Design the load-carrying body of a 2U cantilever shelf for 19-inch racks, 4,000 a year, cheap.

Datum: midway between the two front posts, on their front faces, level with the lower screws.

- Posts: inner edges at 225 mm either side. M6 screws at 232.55 mm either side, at heights 0 and 76.2 mm, with 11 mm washers. Nothing else holds the body.
- Panel in front of the posts: 482.6 ±0.4 mm wide.
- Room: heights -6.35 to +82.55 mm, and 450 mm back.
- Equipment: 400 mm wide, 340 deep, 65 tall, on feet 10 mm across, 5 tall. It slides in from the front, needs air from below, and must stop at the rear.
- Load: 30 kg, spread or as one unit pushed fully back, and 250 N sideways about halfway back. The rear edge may drop 5 mm.
- Mass: 4 kg at most.

Dry rooms; bare hands.

The lower screws decide this part. Equipment has to slide in over the front edge, so the edge's stiffening flange folds down, 10 mm below the deck. That puts the deck's underside 4.1 mm above the lower screws, so the ears hang down to them.

The unit pushed fully back and the sideways push together pull a lower screw with about 485 N, 8.8 mm from the ear's weakest section, 15.7 mm wide: 485 x 8.8 / (15.7 x 2² / 6) = 408 MPa. In S355MC, which yields at 355 MPa, 53 MPa too little, the ears' feet would start to bend for good. So the sheet is 2 mm S500MC, which yields at 500 MPa, 92 MPa above that stress, and still folds at a 2 mm inside radius. The notch's edge will still yield locally.

One punched and folded sheet avoids joints. The walls are 78 mm high at the ears, where the moment is greatest, and taper to the rear lip, which stops the equipment 8 mm above the deck. The body clears the posts by 2.5 mm a side.

Vents are 3.5 mm holes, too small for a 10 mm foot. The ears' free corners are R3. The powder-coated body weighs 3.2 kg.

The model, in FreeCAD:

```python
"""Shelf.

x runs across the rack, y back from the ears' front faces, z up from their lower ends.
The brief's datum is at (0, 2, 5.9) here.
"""

import FreeCAD as App
import Part
from FreeCAD import Vector
import math

T = 2  # S500MC sheet: the ears' feet need its yield of 500 MPa
BEND_R = 2  # inside, on every bend
CORNER_R = 3  # on the ears, and on the rear ends of walls and lip
NOTCH_R = 2  # in the front notches, which are wide enough to keep it off the ears' loaded bends
FRONT_RELIEF = 1  # how far those notches rise past the walls' bends
REAR_RELIEF = 0.6  # how far the rear corners are cut past the bends
PANEL_W = 482.6
PANEL_H = 88
SCREW_PITCH_X = 465.1
SCREW_PITCH_Z = 76.2
SCREW_HOLE_D = 7
BODY_W = 445  # over the walls; the rack's posts stand 450 apart
DEPTH = 380
DECK_Z = 10  # the deck's underside; the front flange comes down to z = 0
WALL_LEVEL = 12  # the wall's top is level this far back
LIP_H = 10  # rear lip, from the deck's underside
CORNER_GAP = 0.5  # between the lip's ends and the walls
FLANGE_W = 410  # its tips are cut back to lie on the brake's die and let a punch pass the ears' feet
FLANGE_EDGE_W = 376  # along its lower edge
FLANGE_RISE = 4  # of its slanted ends, up to those tips
VENT_D = 3.5
VENT_SPACING = 10
VENT_MARGIN = 28  # from the front and the rear to the first row
VENT_GRIDS = [(27, 6), (28, 5)]  # holes a row and rows: the odd rows, and the even rows between them
OUTER_R = BEND_R + T
DECK_X = BODY_W / 2 - OUTER_R
DECK_FRONT = OUTER_R
DECK_REAR = DEPTH - OUTER_R
WALL_FOOT = DECK_Z + OUTER_R
FLANGE_TOP = DECK_Z - BEND_R
EAR_ROOT = BODY_W / 2 + BEND_R
LIP_TOP = DECK_Z + LIP_H
LIP_X = BODY_W / 2 - T - CORNER_GAP
NOTCH_FRONT = DECK_FRONT + NOTCH_R
NOTCH_TOP = WALL_FOOT + FRONT_RELIEF
EAR_FOOT_X = EAR_ROOT + NOTCH_R
RELIEF_X = DECK_X - REAR_RELIEF
RELIEF_Y = DECK_REAR - REAR_RELIEF
RELIEF_TOP = WALL_FOOT + REAR_RELIEF
FLANGE_X = FLANGE_W / 2
SCREW_ZS = [(PANEL_H - SCREW_PITCH_Z) / 2, (PANEL_H + SCREW_PITCH_Z) / 2]
VENT_PITCH = VENT_SPACING * math.sqrt(2)
BAND_W = (VENT_GRIDS[0][1] - 1) * VENT_PITCH
BAND_YS = [VENT_MARGIN + BAND_W / 2, DEPTH - VENT_MARGIN - BAND_W / 2]
ARC_MID = NOTCH_R * math.sqrt(0.5)  # from a notch arc's centre to its middle, along each axis


def polygon_face(points):
    """Face inside the closed polygon through these points."""
    return Part.Face(Part.makePolygon(points + points[:1]))


def round_edges(solid, radius, middles):
    """Fillet the edges that have these midpoints."""
    edges = [e for e in solid.Edges
             if any(e.CenterOfMass.distanceToPoint(m) < 1e-6 for m in middles)]
    return solid.makeFillet(radius, edges)


# Right half of the deck, notched beside the flange
deck_arc = Part.Arc(
    Vector(FLANGE_X + NOTCH_R, NOTCH_FRONT, DECK_Z),
    Vector(FLANGE_X + NOTCH_R - ARC_MID, DECK_FRONT + ARC_MID, DECK_Z),
    Vector(FLANGE_X, DECK_FRONT, DECK_Z),
).toShape()
deck_sides = Part.makePolygon([
    Vector(FLANGE_X, DECK_FRONT, DECK_Z),
    Vector(0, DECK_FRONT, DECK_Z),
    Vector(0, DECK_REAR, DECK_Z),
    Vector(RELIEF_X, DECK_REAR, DECK_Z),
    Vector(RELIEF_X, RELIEF_Y, DECK_Z),
    Vector(DECK_X, RELIEF_Y, DECK_Z),
    Vector(DECK_X, NOTCH_FRONT, DECK_Z),
    Vector(FLANGE_X + NOTCH_R, NOTCH_FRONT, DECK_Z),
])
deck = Part.Face(Part.Wire([deck_arc] + deck_sides.Edges)).extrude(Vector(0, 0, T))

# Front flange, folded down
flange_bend = polygon_face([
    Vector(0, DECK_FRONT, DECK_Z),
    Vector(FLANGE_X, DECK_FRONT, DECK_Z),
    Vector(FLANGE_X, DECK_FRONT, DECK_Z + T),
    Vector(0, DECK_FRONT, DECK_Z + T),
]).revolve(Vector(0, DECK_FRONT, FLANGE_TOP), Vector(1, 0, 0), 90)
flange = polygon_face([
    Vector(0, 0, 0),
    Vector(FLANGE_EDGE_W / 2, 0, 0),
    Vector(FLANGE_X, 0, FLANGE_RISE),
    Vector(FLANGE_X, 0, FLANGE_TOP),
    Vector(0, 0, FLANGE_TOP),
]).extrude(Vector(0, T, 0))

# Rear lip, folded up
lip_bend = polygon_face([
    Vector(0, DECK_REAR, DECK_Z),
    Vector(RELIEF_X, DECK_REAR, DECK_Z),
    Vector(RELIEF_X, DECK_REAR, DECK_Z + T),
    Vector(0, DECK_REAR, DECK_Z + T),
]).revolve(Vector(0, DECK_REAR, WALL_FOOT), Vector(1, 0, 0), 90)
lip = polygon_face([
    Vector(0, DEPTH, WALL_FOOT),
    Vector(RELIEF_X, DEPTH, WALL_FOOT),
    Vector(RELIEF_X, DEPTH, RELIEF_TOP),
    Vector(LIP_X, DEPTH, RELIEF_TOP),
    Vector(LIP_X, DEPTH, LIP_TOP),
    Vector(0, DEPTH, LIP_TOP),
]).extrude(Vector(0, -T, 0))
lip = round_edges(lip, CORNER_R, [Vector(LIP_X, DEPTH - T / 2, LIP_TOP)])

# Side wall, folded up, tapering to the lip
wall_bend = polygon_face([
    Vector(DECK_X, DECK_FRONT, DECK_Z),
    Vector(DECK_X, RELIEF_Y, DECK_Z),
    Vector(DECK_X, RELIEF_Y, DECK_Z + T),
    Vector(DECK_X, DECK_FRONT, DECK_Z + T),
]).revolve(Vector(DECK_X, 0, WALL_FOOT), Vector(0, -1, 0), 90)
wall = polygon_face([
    Vector(BODY_W / 2, DECK_FRONT, WALL_FOOT),
    Vector(BODY_W / 2, RELIEF_Y, WALL_FOOT),
    Vector(BODY_W / 2, RELIEF_Y, RELIEF_TOP),
    Vector(BODY_W / 2, DEPTH, RELIEF_TOP),
    Vector(BODY_W / 2, DEPTH, LIP_TOP),
    Vector(BODY_W / 2, DECK_REAR, LIP_TOP),
    Vector(BODY_W / 2, WALL_LEVEL, PANEL_H),
    Vector(BODY_W / 2, DECK_FRONT, PANEL_H),
]).extrude(Vector(-T, 0, 0))
wall = round_edges(wall, CORNER_R, [Vector(BODY_W / 2 - T / 2, DEPTH, LIP_TOP)])

# The notch runs on round the wall's bend
notch = Part.makeBox(OUTER_R, NOTCH_FRONT, NOTCH_TOP, Vector(DECK_X, 0, 0))
notch = round_edges(notch, NOTCH_R, [Vector(DECK_X + OUTER_R / 2, NOTCH_FRONT, NOTCH_TOP)])

# Ear, folded outward; its foot reaches below the deck
ear_bend = polygon_face([
    Vector(EAR_ROOT, 0, NOTCH_TOP),
    Vector(EAR_ROOT, T, NOTCH_TOP),
    Vector(EAR_ROOT, T, PANEL_H),
    Vector(EAR_ROOT, 0, PANEL_H),
]).revolve(Vector(EAR_ROOT, DECK_FRONT, 0), Vector(0, 0, -1), 90)
screw_holes = [
    Part.makeCylinder(SCREW_HOLE_D / 2, T, Vector(SCREW_PITCH_X / 2, 0, z), Vector(0, 1, 0))
    for z in SCREW_ZS
]
ear_arc = Part.Arc(
    Vector(EAR_FOOT_X, 0, NOTCH_TOP - NOTCH_R),
    Vector(EAR_ROOT + ARC_MID, 0, NOTCH_TOP - NOTCH_R + ARC_MID),
    Vector(EAR_ROOT, 0, NOTCH_TOP),
).toShape()
ear_sides = Part.makePolygon([
    Vector(EAR_ROOT, 0, NOTCH_TOP),
    Vector(EAR_ROOT, 0, PANEL_H),
    Vector(PANEL_W / 2, 0, PANEL_H),
    Vector(PANEL_W / 2, 0, 0),
    Vector(EAR_FOOT_X, 0, 0),
    Vector(EAR_FOOT_X, 0, NOTCH_TOP - NOTCH_R),
])
ear = Part.Face(Part.Wire([ear_arc] + ear_sides.Edges)).extrude(Vector(0, T, 0))
ear = round_edges(ear, CORNER_R, [
    Vector(EAR_FOOT_X, T / 2, 0),
    Vector(PANEL_W / 2, T / 2, 0),
    Vector(PANEL_W / 2, T / 2, PANEL_H),
])
ear = ear.cut(screw_holes)

half = deck.multiFuse([flange_bend, flange, lip_bend, lip, wall_bend, wall])
half = half.cut(notch).multiFuse([ear_bend, ear])
shelf = half.fuse(half.mirror(Vector(0, 0, 0), Vector(1, 0, 0))).removeSplitter()

# Vent bands
vents = []
for columns, rows in VENT_GRIDS:
    for y in BAND_YS:
        for i in range(columns):
            for j in range(rows):
                center = Vector((i - (columns - 1) / 2) * VENT_PITCH,
                                y + (j - (rows - 1) / 2) * VENT_PITCH,
                                DECK_Z)
                vents.append(Part.makeCylinder(VENT_D / 2, T, center))

result = shelf.cut(vents)
Part.show(result)
```
